Six small linear drives move the joints of a robot hand. In each, a gear motor turns this part, which pushes a nut. We need 1,200 a year. Distances are from the front face of the guide bush; the motor is behind it.

- Guide bush: bore 3.02 mm, 1 mm long, and it must also take a light pull of 60 N.
- Thrust ball bearing behind the bush: 3 × 8 × 3.5 mm. It takes all push.
- Motor shaft: ends in a tang 1.16 mm thick, from 6.3 to 4.8 mm behind the datum.
- Nut: 4-40 UNC, starts 0.3 mm in front of the datum when home, is threaded 13.7 mm deep and travels 9 mm.
- Push: 119 N when driven, 294 N when a carried load hangs on the locked drive.

The push must reach the bearing and never the motor, so the screw has a collar, 5 mm across and 0.6 mm thick, between bearing and bush. Push seats it on the bearing; pull seats it on the bush.

It is turned from stainless 303 and is 18.05 mm long. The journal measures 2.98 mm and the thread 2.845 mm, so the bush slips on over the thread. The thread's core is about 2.07 mm across: 294 N / 3.35 mm² = 88 MPa, which 303 bears.

The thread runs from 1 to 12 mm in front of the bush. At 9 mm of travel, 12 - 0.3 - 9 = 2.7 mm stays in the nut, about four turns. With the nut home, the tip stops 2 mm short of the end of its thread.

A groove in front of the journal, 1 mm wide and 1.9 mm across, lets the nut get home. A thread cut up to the thicker journal needs at least a turn, 0.635 mm, to run out, and the nut comes within 0.3 mm of the journal: without the groove it would jam at least 0.335 mm short. The groove is the thinnest section: 294 N / 2.84 mm² = 104 MPa, which 303 still bears.

A slot 1.2 mm wide and 1.6 mm deep takes the motor's tang. It turns the screw but leaves it free endwise, so no thrust passes that way.

The model, in build123d:

```python
"""Lead screw, along z. The front face of the guide bush lies at z = 33.6, and the motor toward -z."""

from build123d import *

SLIP = 0.02  # round what is pushed in by hand, or set in retaining compound
LEAD_IN = 0.2
THRUST_BORE = 3
THRUST_W = 3.5
SHOULDER_AT, SCREW_BUSH_W, END_FLOAT, COLLAR_D, COLLAR_W = 33.6, 1, 0.05, 5, 0.6
SEAT_FLOOR = 0.9
COLLAR_AT = SHOULDER_AT - SCREW_BUSH_W - END_FLOAT - COLLAR_W
THRUST_AT = COLLAR_AT - THRUST_W
SEAT_AT = THRUST_AT - SEAT_FLOOR
SCREW_D = 2.845
SCREW_TO = 45.6
GROOVE_D, GROOVE_W = 1.9, 1  # under the thread's core, and over a turn wide
TANG_W, TANG_L = 1.2, 1.6
ABOVE = (Align.CENTER, Align.CENTER, Align.MIN)

with BuildPart() as part:
    with Locations((0, 0, SEAT_AT)):
        Cylinder(SCREW_D / 2, SCREW_TO - SEAT_AT, align=ABOVE)
        Cylinder((THRUST_BORE - SLIP) / 2, SHOULDER_AT - SEAT_AT, align=ABOVE)
    rims = part.edges().filter_by(GeomType.CIRCLE).sort_by(Axis.Z)
    chamfer([rims[0], rims[-1]], LEAD_IN)
    with BuildSketch(Plane.XY.offset(SHOULDER_AT)):  # the thread runs out in this groove, so that the nut gets home
        Circle(THRUST_BORE / 2)
        Circle(GROOVE_D / 2, mode=Mode.SUBTRACT)
    extrude(amount=GROOVE_W, mode=Mode.SUBTRACT)
    with Locations((0, 0, COLLAR_AT)):
        Cylinder(COLLAR_D / 2, COLLAR_W, align=ABOVE)
    with Locations((0, 0, SEAT_AT)):  # slot for the tang of the gear motor's shaft
        Box(TANG_W, COLLAR_D, TANG_L, align=ABOVE, mode=Mode.SUBTRACT)

result = part.part
```
